In a pneumatic locating unit two parallel rods rise and fall together. Each has a flat for a common tool, and both flats must stay in one plane. A cross member has to see to that; it also carries the flags for the position sensors.

- Rods: 30 mm apart, 15 mm thick here, each with a 6 H7 cross hole parallel to its flat.
- The rods' spacing is set by their own guides and must not be forced.
- A steel flag sits on each end, held by an M3 x 8 screw through its 1 mm web. The flags' seats lie 23.5 mm from the middle.
- It is fitted from the side, through a slot 10 mm wide, with both rods already in place.
- It moves 40 mm with the rods, in a vented room.
- One per unit, 1,000 a year.

A plain pin does all of this. It slides through both rods from the side, and without shoulders it leaves their spacing to the guides. The flags at its ends keep it in place.

The diameter is 5.99 mm, ground to g6 for the H7 holes. Each hole guides it over 15 mm, so a clearance of about 0.015 mm lets a flat turn by only 0.06°. The length is 47 mm, from one flag's seat to the other.

Each end has an M3 thread 8 mm deep, drilled to 10 mm. The screw enters by 7 mm, and 1.5 mm of steel remains round the thread.

I choose 42CrMo4 bar as sold, hardened and tempered to about 30 HRC. It can still be turned and tapped, and it needs no heat treatment before centreless grinding. Blackening protects it without spoiling the fit.

The part in build123d (millimetres):

```python
"""Bridge. A fitted pin through both rods: it keeps their flats in one plane, and leaves their pitch to the guides."""

import math
from collections import namedtuple
from build123d import *

Thread = namedtuple("Thread", "d pitch drill mouth clear")
M3 = Thread(3, 0.5, 2.5, 3.4, 3.4)
Tapped = namedtuple("Tapped", "thread depth drilled")
DRILL_POINT = 140
EDGE = 0.3  # edge break
ROD_PITCH = 30
BRIDGE_D = 5.99
BRIDGE_THREAD = Tapped(M3, 8, 10)
TARGET_REACH = 12.5
TARGET_WEB = 1
TARGET_SEAT = TARGET_REACH - M3.d
BRIDGE_END = TARGET_SEAT - TARGET_WEB
BRIDGE_L = ROD_PITCH + 2 * BRIDGE_END


def point_length(d, angle=DRILL_POINT):
    return d / 2 / math.tan(math.radians(angle / 2))


def turned(*profile):
    """A solid of revolution about z, from (radius, z) corners."""
    with BuildPart() as solid:
        with BuildSketch(Plane.XZ) as section:
            with BuildLine():
                Polyline(*profile, close=True)
            make_face()
        revolve(section.sketch, Axis.Z)
    return solid.part


def tapped_hole(hole, flat=False):
    """The room of a blind thread below z = 0: chamfer, thread, core hole."""
    t = hole.thread
    return turned((0, 0), (t.mouth / 2, 0), (t.d / 2, (t.d - t.mouth) / 2), (t.d / 2, -hole.depth), (t.drill / 2, -hole.depth),
                  (t.drill / 2, -hole.drilled), (0, -hole.drilled - (0 if flat else point_length(t.drill))))


with BuildPart() as bridge:
    Cylinder(BRIDGE_D / 2, BRIDGE_L)
    chamfer(bridge.edges().filter_by(GeomType.CIRCLE), EDGE)
    with Locations(Pos(0, 0, BRIDGE_L / 2), Location((0, 0, -BRIDGE_L / 2), (180, 0, 0))):
        add(tapped_hole(BRIDGE_THREAD), mode=Mode.SUBTRACT)

result = bridge.part
```
